The rear of a benchtop robot's housing has to be closed so that nobody can reach into the moving gantry from behind. The opening is 506 mm wide between two aluminium posts, with grooves 4 mm deep, and 379 mm high between deck and roof, with grooves 3 mm deep; all four grooves are 5.4 mm wide and lie in one plane. The closure is lowered in from above before the roof goes on, bears only its own weight and the push of a wiping hand, is cleaned with mild detergent, must stay free to grow in rooms from 15 to 35 °C, and is needed 200 times a year.

With grooves on all four sides, a plain flat sheet holds itself and needs no holes or screws. I laser-cut it from 5 mm tinted acrylic, which leaves 0.4 mm of play in the grooves. The sheet must be extruded, not cast: extruded acrylic keeps its thickness to 5%, so it is 5.25 mm at most and still has 0.15 mm of play, while cast sheet can be up to 0.9 mm too thick and would not enter the grooves. Mild detergent does not harm acrylic.

Acrylic grows about 70 millionths per degree, three times as much as the aluminium round it. Over 20 °C the width grows 512.4 × 0.00007 × 20 = 0.7 mm. The groove floors are 514 mm apart, so a width of 512.4 mm leaves 1.6 mm. Pushed fully to one side, the sheet still sits 2.4 mm deep in the other groove.

The height is 384 mm between groove floors 385 mm apart. It grows 0.5 mm and has 1 mm of room. The sheet stands on the floor of the deck's groove and reaches 2 mm into the roof. The corners are rounded to 1 mm.

CAD program (build123d, mm):

```python
"""Back pane."""

from build123d import *

POST_X = 272
POST_Z = 30
POST_L = 484
POST_FLAT = 19
GROOVE_DEEP = 4
INNER_X = POST_X - POST_FLAT
ROOF_Z = POST_Z + POST_L
PANE_T = 5
DECK_Z = 135
PANE_SEAT = 3
PANE_H = ROOF_Z - DECK_Z + 2 * PANE_SEAT - 1


def span(size):
    return -size / 2, size / 2


def slab(w, l, r, zs, centre=(0, 0), mode=Mode.ADD):
    with BuildSketch(Pos(*centre, zs[0])) as outline:
        RectangleRounded(w, l, r)
    extrude(outline.sketch, zs[1] - zs[0], mode=mode)


reach = INNER_X

with BuildPart() as part:
    slab(2 * (reach + GROOVE_DEEP - 0.8), PANE_H, 1, span(PANE_T), (0, PANE_H / 2))

result = part.part
```
